Soft foam covers the flanks of an animatronic animal and rests on thin steel hoops. People lean on it. This part props a hoop against the inner frame, once on each side at two hoops.

Measured from the centre plane:
- The frame tube is 40 mm square, from 90 to 130 mm out.
- The hoop is flat bar, 16 mm wide lengthwise and 3 mm thick. At the height of the tube's underside its outer face is about 445 mm out, and the foam begins there.
- The hoop's front edge and the tube's underside are free to join to.
- Load: a 250 N push inward.
- Dry side of the hide, painted frame. 120 a year.

The hoop reaches the frame only round the back and the belly, so without a prop the push would bend it far past yield. Its section of 24 mm³ yields at 5.6 N m, which 250 N reaches on a lever of 23 mm, and the hoop's levers are hundreds of millimetres. With a prop, the push goes straight across to the frame.

A strip of 3 mm S235, 16 mm wide and 355 mm long, does it. As a strut pinned at both ends over 315 mm it buckles at π² × 210,000 × 36 / 315² = 750 N, three times the load, and the welds help further.

It stands on edge. Its outer end laps on the hoop's front edge, and its upper edge lies under the frame tube over at least 30 mm, so both joints are simple fillets.

The lap sets the strip's middle 9.5 mm in front of the hoop's, so the push also bends the strip: 250 × 9.5 = 2.4 N m, or 99 MPa on its own 24 mm³. Bowing under the load raises that to 160 MPa at most, and the compression adds 5 MPa. S235 yields at 235 MPa, so it holds.

Laser cutting gives the length and the 6 mm corners at the outer end, which lies against the foam.

The part in CadQuery (millimetres):

```python
"""Long strut. The hoops are placed from the centre plane, but the strut itself is drawn flat, from its outer end at x = 0 to its inner end at x = -355."""

import cadquery as cq

RIB_W = 16
STRUT_T = 3
length = 355

result = (
    cq.Workplane("XY")
    .center(-length / 2, 0)
    .rect(length, RIB_W)
    .extrude(STRUT_T)
    .edges("|Z and >X")
    .fillet(6)
    .edges("|Z and <X")
    .fillet(2)
)
```
